A sintered ring magnet, 16 mm outside, 11 mm inside and 3 mm thick, sits on a 10.7 mm hub in an air cylinder's piston. A steel plate closes the space above it. From the piston's shoulder to that plate is 3.75 mm, and the magnet's thickness varies by up to 0.1 mm either way.

Something must fill the rest, so that the magnet neither rattles at 180 cycles a minute nor cracks when the screw is tightened. It sees compressed air with traces of grease, at 5 to 60 °C. Nothing may touch the 20 mm bore around it. We build 50,000 pistons a year, with one of these in each.

The space left is 0.75 mm nominal, and 0.65 to 0.85 mm with the magnet's tolerance. A hard shim would be loose at one end and load the brittle magnet at the other. A soft ring works at both.

I make it 1 mm thick in NBR, which stands grease and this temperature. At exactly 1 mm it is squeezed by 0.15 to 0.35 mm. But ordinary sheet can be 0.2 mm thin, which would leave the magnet 0.05 mm loose in the widest space, so the sheet must be ordered to 1 ±0.1 mm. The squeeze is then 0.05 to 0.45 mm, so it always presses and never goes solid.

Its outline copies the magnet, 16 x 11 mm, which supports the whole face and slips over the hub. Squeezed hardest, it spreads to about 18.5 mm at most, still clear of the bore. A flat ring of sheet rubber needs no mould, so it is die-cut.

CAD program (FreeCAD, mm):

```python
"""Magnet washer. At its free thickness."""

import FreeCAD as App
import Part
from FreeCAD import Vector

MAGNET_D = 16
MAGNET_BORE = 11
WASHER_T = 1
outside = MAGNET_D
inside = MAGNET_BORE
thick = WASHER_T

ring = Part.makeCylinder(outside / 2, thick)
ring = ring.cut(Part.makeCylinder(inside / 2, thick))

result = ring
Part.show(result)
```
